Coolant spray must not reach the encoder behind a servo motor's end cover, and this seal closes the joint. It lies on a ledge 3.1 mm wide around a 105.7 mm square opening, within a recess 111.9 mm square whose corners are clipped to 141.9 mm across. At four screws, on a 128 mm circle along the diagonals, the ledge runs inward to a radius of 5.6 mm about each screw. There the cover stands on round pads 7.1 mm across, which hold its face 1.3 mm above the ledge. The cover comes off whenever an encoder is changed. Yearly need: 5,000.

The pads fix the gap at 1.3 mm, so the seal has to be soft enough not to bow the cover between four screws. Closed-cell nitrile foam of a soft grade, 2 mm thick, is squeezed by 35%, and its closed cells do not soak up water. EPDM foam can be as soft, but it swells in oil, and most cutting coolants carry some. Nitrile resists that oil; its life in oily coolant is to be tested. A steel-rule die cuts it from sheet in one stroke.

The outline is 111.4 mm square, 0.25 mm inside the recess all round, so it drops in flat. The frame is 3.2 mm wide, of which 2.9 mm rests on the ledge.

Each screw passes through a closed eye with a 7.2 mm hole, just over the pad. The eye therefore seals round the screw and also locates the gasket. Its band is about 3 mm wide, but only 2 mm lies on the ledge at the inner side. That is the narrowest sealing path and the place to watch in a spray test.

The part in build123d (millimetres):

```python
"""Cover gasket."""

import math
from build123d import *

SQUARE = 116
ACROSS_CORNERS = 146
EDGE_R = 1
SCOOP_R = 25  # side of the square block kept out of the opening at each corner, for the eye
REAR_SEAM = 214
BODY_LENGTH = 253
STOCK = 0.5
REGISTER_D = 104
REAR_LENGTH = BODY_LENGTH - REAR_SEAM
REAR_DRAFT = 0.8
COVER_RIM = 1.5
COVER_CORNER = 4
COVER_PLAY = 0.25
COVER_CIRCLE = 128
GASKET_THICK = 2  # soft closed-cell nitrile foam; EPDM would swell in oily coolant
GASKET_WIDTH = 3.2
GASKET_EYE = (7.2, 13.3)
REAR_INSET = (REAR_LENGTH + STOCK) * math.tan(math.radians(REAR_DRAFT))


def polar(radius, angle):
    return radius * math.cos(math.radians(angle)), radius * math.sin(math.radians(angle))


def quarter_turns(x, y):
    return [(x, y), (-y, x), (-x, -y), (y, -x)]


COVER_SCREWS = quarter_turns(*polar(COVER_CIRCLE / 2, 45))


def octagon(inset=0.0):
    """Corners of the body's outline, drawn in by inset."""
    flat = SQUARE / 2 - inset
    short = (ACROSS_CORNERS / 2 - inset) * math.sqrt(2) - flat
    return [p for pair in zip(quarter_turns(flat, short), quarter_turns(short, flat)) for p in pair]


def outline(z=0.0, inset=0.0, corner=EDGE_R):
    with BuildSketch(Plane.XY.offset(z)) as sketch:
        Polygon(*octagon(inset), align=None)
        fillet(sketch.vertices(), corner)
    return sketch.sketch


def cup_mouth(z, inset, post_r):
    # the frame's opening, less a rounded block in each corner for the screw's eye
    with BuildSketch(Plane.XY.offset(z)) as sketch:
        Rectangle(*[SQUARE - 2 * inset] * 2)
        with PolarLocations(0, 4), Locations(tuple(c - post_r for c in COVER_SCREWS[0])):
            RectangleRounded(SCOOP_R, SCOOP_R, post_r, align=Align.MIN, mode=Mode.SUBTRACT)
        fillet([v for v in sketch.vertices() if max(abs(v.X), abs(v.Y)) > REGISTER_D / 2], 2)
    return sketch.sketch


COVER_INSET = REAR_INSET + COVER_RIM + COVER_PLAY

# a frame that also seals round each screw
with BuildPart() as gasket:
    extrude(outline(0, COVER_INSET, COVER_CORNER), GASKET_THICK)
    extrude(cup_mouth(0, COVER_INSET + GASKET_WIDTH, GASKET_EYE[1] / 2), GASKET_THICK, mode=Mode.SUBTRACT)
    with Locations(*COVER_SCREWS):
        Hole(GASKET_EYE[0] / 2)

result = gasket.part
```
